This part bolts a skateboard truck to the deck and holds its two steering supports. Measure from the deck face (z) and the middle of the 63.5 mm screw pattern (y along the board).

- Deck: 10-32 screws in rows 41.3 mm apart, on patterns 63.5 and 54.0 mm long that share one end row.
- Kingpin: 9.5 mm bolt with a splined neck (crests about 10 mm) and a 14.5 x 5 mm head, pressed in from the deck side. Its line passes y -19.3, z 24.0, leaning 15° towards +y. A dished washer sits square to it there; the head seats 13.5 mm below.
- Pivot cup: soft, 16.5 mm outside, straight for 8.5 mm, then a 118° point. Squeeze it 0.5 mm. Rim centre y 19, z 17; its line leans 27° towards -y.

A landing puts 730 N on the washer and 1,270 N in the cup. A knock puts 1,520 N on the kingpin, 17 mm above the washer's seat. Outdoor use; 40,000 a year.

Two slanted supports on a flat flange suit a die casting, so I use A380 with the deck face milled, the holes drilled and both bores sized. Black powder coat protects it outdoors.

The flange is 74 x 52.5 x 5.5 mm, which leaves about 2.5 mm outside the 5.2 mm screw holes. One ridge, about 23 mm wide at its foot and drafted 4°, joins the kingpin's tower to the cup's boss and leaves the screw rows free. It dips to 12 mm between them to save metal.

The kingpin's bore is 9.6 mm, so the splines bite. Its head lies in a 16 mm pocket, with about 3 mm of wall on each side. The cup's socket is 16 mm, which gives the 0.5 mm squeeze.

Three pockets in the deck face core out the ridge. Under the dip they leave a 4 mm roof. The wall between the first and the head's pocket is only about 1.8 mm at the deck face.

The part in FreeCAD (millimetres):

```python
"""Baseplate."""

import FreeCAD as App
import Part
from FreeCAD import Vector
from math import cos, radians, sin, tan

CORNER_R = 0.6  # at the floor of the head pocket
AXLE_HEIGHT = 54
KINGPIN_LEAN, TOWER_Y = 15, -19.3
AXLE_Y, AXLE_Z = 18.4, 36
TOWER_Z = AXLE_HEIGHT - AXLE_Z * cos(radians(KINGPIN_LEAN)) + AXLE_Y * sin(radians(KINGPIN_LEAN))
PIVOT_LEAN, SOCKET_Y, SOCKET_Z = 27, 19, 17
TOWER = App.Placement(Vector(0, TOWER_Y, TOWER_Z), App.Rotation(Vector(1, 0, 0), -KINGPIN_LEAN))
SOCKET = App.Placement(Vector(0, SOCKET_Y, SOCKET_Z), App.Rotation(Vector(1, 0, 0), PIVOT_LEAN))
PLATE_W, PLATE_L, PLATE_T, PLATE_R, PLATE_DRAFT = 52.5, 74, 5.5, 3, 2
HOLE_D, HOLE_ROWS, OLD_PATTERN, NEW_PATTERN = 5.2, 41.3, 63.5, 54  # the standard deck patterns, for 10-32 screws
DECK_HOLES = [(x * HOLE_ROWS / 2, y * along) for x in (-1, 1) for y in (-1, 1) for along in (OLD_PATTERN / 2, NEW_PATTERN - OLD_PATTERN / 2)]
RIDGE_W, RIDGE_DRAFT, RIDGE_FILLET, EDGE_R = 23.5, 4, 3, 1
END_WALL = 6.5  # where the ridge's ends start to lean in
TOWER_TOP, BOSS_TOP = 10.2, 10.2  # from each bore's centre to the end of its face
DIP_Z, DIP_Y, STEP_Y, STEP_Z = 12, 1, -7.5, 17
KINGPIN_BORE, HEAD_SEAT, HEAD_POCKET_D = 9.6, 13.5, 16
CORE_W, CORE_DRAFT, CORE_R = 15, 3, 2  # pockets in the deck face that keep the walls even
CORES = [(-12.5, -7, 15), (-4.5, 11.5, 8), (29, 33.8, 8.5)]  # from y, to y, depth
CUP_D = 16
CUP_DEPTH, DRILL_POINT = 8.5, 118


def slope(angle):
    return tan(radians(angle))


def spot(place, y=0, z=0):
    """The point (y, z) of a tilted place, in the side view."""
    point = place.multVec(Vector(0, y, z))
    return point.y, point.z


def prism(points, direction):
    """The closed outline through the points, extruded."""
    return Part.Face(Part.makePolygon([*points, points[0]])).extrude(direction)


def fillet_where(shape, radius, wanted):
    """Fillet the edges whose centres are wanted."""
    return shape.makeFillet(radius, [e for e in shape.Edges if wanted(e.CenterOfMass)])


def fillet_top(shape, radius):
    """Fillet the edges of the highest face."""
    top = max(shape.Faces, key=lambda f: f.CenterOfMass.z)
    return shape.makeFillet(radius, top.Edges)


def baseplate_blank():
    """The flange and its ridge: kingpin tower, dip and pivot boss."""
    end, side = PLATE_L / 2 - END_WALL * slope(PLATE_DRAFT), PLATE_W / 2 - PLATE_T * slope(PLATE_DRAFT)
    root = (RIDGE_W / 2 - PLATE_T * slope(RIDGE_DRAFT), PLATE_T)
    outline = [(-PLATE_L / 2, 0), (PLATE_L / 2, 0), (end, END_WALL), spot(SOCKET, BOSS_TOP), (SOCKET_Y - (SOCKET_Z - DIP_Z) / slope(PIVOT_LEAN), DIP_Z),
               (DIP_Y, DIP_Z), (STEP_Y, STEP_Z), spot(TOWER, TOWER_TOP), spot(TOWER, -TOWER_TOP), (-end, END_WALL)]
    profile = prism([Vector(-PLATE_W, y, z) for y, z in outline], Vector(2 * PLATE_W, 0, 0))
    profile = fillet_where(profile, 1.5 * EDGE_R, lambda c: abs(c.x) < 1 and c.z > END_WALL + 1)
    profile = fillet_where(profile, RIDGE_FILLET, lambda c: abs(c.x) < 1 and 1 < c.z < END_WALL + 1)

    half = [(PLATE_W / 2, 0), (side, PLATE_T), root, (RIDGE_W / 2 - AXLE_HEIGHT * slope(RIDGE_DRAFT), AXLE_HEIGHT)]
    front = prism(
        [Vector(x, -PLATE_L, z) for x, z in [*half, *((-x, z) for x, z in reversed(half))]],
        Vector(0, 2 * PLATE_L, 0),
    )
    front = fillet_where(
        front, RIDGE_FILLET, lambda c: abs(c.y) < 1 and abs(c.x) < RIDGE_W / 2 and 1 < c.z < PLATE_T + 1
    )

    plate = profile.common(front)
    plate = fillet_where(plate, PLATE_R, lambda c: abs(c.x) > side + 0.01 and 0.01 < c.z < PLATE_T - 0.01)
    creases = [
        e for e in plate.Edges
        if e.CenterOfMass.z > PLATE_T - 0.01 and abs(e.CenterOfMass.x) > 1 and is_crease(plate, e)
    ]
    plate = plate.makeFillet(EDGE_R, creases)

    # The pocket for the kingpin's head: square to the kingpin at its seat, oval at the deck
    seat = TOWER * App.Placement(Vector(0, 0, -HEAD_SEAT), App.Rotation())
    seat_y, seat_z = spot(seat)
    quarter_turn = App.Rotation(Vector(0, 0, 1), 90)
    circle = Part.Wire(Part.makeCircle(HEAD_POCKET_D / 2))
    circle.Placement = seat * App.Placement(Vector(0, 0, 0), quarter_turn)
    oval = Part.Wire(Part.Ellipse(Vector(0, 0, 0), HEAD_POCKET_D / 2 + 2, HEAD_POCKET_D / 2 + 0.7).toShape())
    oval.Placement = App.Placement(Vector(0, seat_y - seat_z * slope(KINGPIN_LEAN) / 2, 0), quarter_turn)
    pocket = Part.makeLoft([circle, oval], True)
    plate = plate.cut(fillet_top(pocket, CORNER_R))

    for y0, y1, depth in CORES:
        core = fillet_top(core_shape(y1 - y0, depth), EDGE_R)
        plate = plate.cut(core.translated(Vector(0, (y0 + y1) / 2, 0)))
    return plate


def core_shape(length, depth):
    """A drafted block with conical corners, centred on the origin."""
    x, y, draft = CORE_W / 2, length / 2, depth * slope(CORE_DRAFT)
    corner_x, corner_y = x - CORE_R, y - CORE_R
    across = prism(
        [Vector(-x, -corner_y, 0), Vector(x, -corner_y, 0), Vector(x - draft, -corner_y, depth), Vector(draft - x, -corner_y, depth)],
        Vector(0, 2 * corner_y, 0),
    )
    along = prism(
        [Vector(-corner_x, -y, 0), Vector(-corner_x, y, 0), Vector(-corner_x, y - draft, depth), Vector(-corner_x, draft - y, depth)],
        Vector(2 * corner_x, 0, 0),
    )
    corners = []
    for sx, sy, angle in [(1, 1, 0), (-1, 1, 90), (-1, -1, 180), (1, -1, 270)]:
        corner = Part.makeCone(CORE_R, CORE_R - draft, depth, Vector(0, 0, 0), Vector(0, 0, 1), 90)
        corner.Placement = App.Placement(Vector(sx * corner_x, sy * corner_y, 0), App.Rotation(Vector(0, 0, 1), angle))
        corners.append(corner)
    return across.multiFuse([along, *corners]).removeSplitter()


def is_crease(part, edge):
    middle = edge.valueAt((edge.FirstParameter + edge.LastParameter) / 2)
    faces = [face for face in part.Faces if any(edge.isSame(e) for e in face.Edges)]
    a, b = (face.normalAt(*face.Surface.parameter(middle)) for face in faces)
    return a.cross(b).Length > sin(radians(10))


def socket_shape():
    """The drilled socket."""
    point = CUP_D / 2 / slope(DRILL_POINT / 2)
    cup = Part.makeCylinder(CUP_D / 2, CUP_DEPTH, Vector(0, 0, -CUP_DEPTH))
    return cup.fuse(Part.makeCone(0, CUP_D / 2, point, Vector(0, 0, -CUP_DEPTH - point)))


socket = socket_shape()
socket.Placement = SOCKET
kingpin_bore = Part.makeCylinder(KINGPIN_BORE / 2, AXLE_HEIGHT, Vector(0, 0, -AXLE_HEIGHT))
kingpin_bore.Placement = TOWER
deck_holes = [Part.makeCylinder(HOLE_D / 2, 2 * PLATE_T, Vector(x, y, 0)) for x, y in DECK_HOLES]

result = baseplate_blank().cut(socket).cut(kingpin_bore).cut(deck_holes)
Part.show(result)
```
